The water cannon's two swivels each need a hard stop at both ends of travel. A fixed block is already there; design the finger on the turning spindle that runs into it.

Heights are from the swivel cover's face. The spindle is stainless 304 tube, 78 mm in diameter from 6 to 12.5 mm up, where the bevel for another weld begins. The block fills radii 55 to 68 and heights 0 to 12, with radial end faces. The cover's hub, up to 54 in radius, rises 3 mm, and bolt heads 3.5 mm; the finger passes over both. At the end of the working range its centreline will stand 8° from the block's end. It should touch within 1° more. The drive can push with 100 N m. Wet, outdoors. Four per robot, 400 a year.

First contact comes at the block's inner edge, at a radius of 55 mm. A finger 14 mm wide covers 7.3° to each side there, so it touches 0.7° past the range.

The push is 100 N m / 0.055 m = 1.8 kN. Toward the spindle the finger flares to 26 mm. At that root the bending stress is about 50 MPa with 6 mm of thickness, well below the yield of 304.

It is 6 mm thick and sits from 6 to 12 mm above the cover. This clears the hub and the bolt heads, overlaps the block's upper half and ends 0.5 mm below the bevel of the weld above, whose bead must be ground flush there before the finger goes on. It reaches a radius of 66, so it has 11 mm of overlap with the block.

The inner end is cut to the spindle's 78 mm curve and needs no fitting before welding. It is laser-cut from the spindle's own grade.

The part in FreeCAD (millimetres):

```python
"""Stop finger. One of a spindle's two meets the stop block just past each end of the range.
The z axis is the spindle's; z = 0 is the finger's upper face, 12 mm above the swivel cover's face"""

import FreeCAD as App
import Part
from FreeCAD import Vector

PIPE_D = 78

points = [(30, -16), (50, -7), (66, -7), (66, 7), (50, 7), (30, 16)]
outline = Part.makePolygon([Vector(x, y, -6) for x, y in points + points[:1]])
finger = Part.Face(outline).extrude(Vector(0, 0, 6))

# The two upright edges at the tip
corners = [e for e in finger.Edges if e.CenterOfMass.x > 65 and abs(e.CenterOfMass.y) > 6]
finger = finger.makeFillet(3, corners)

finger = finger.cut(Part.makeCylinder(PIPE_D / 2, 6, Vector(0, 0, -6)))

result = finger
Part.show(result)
```
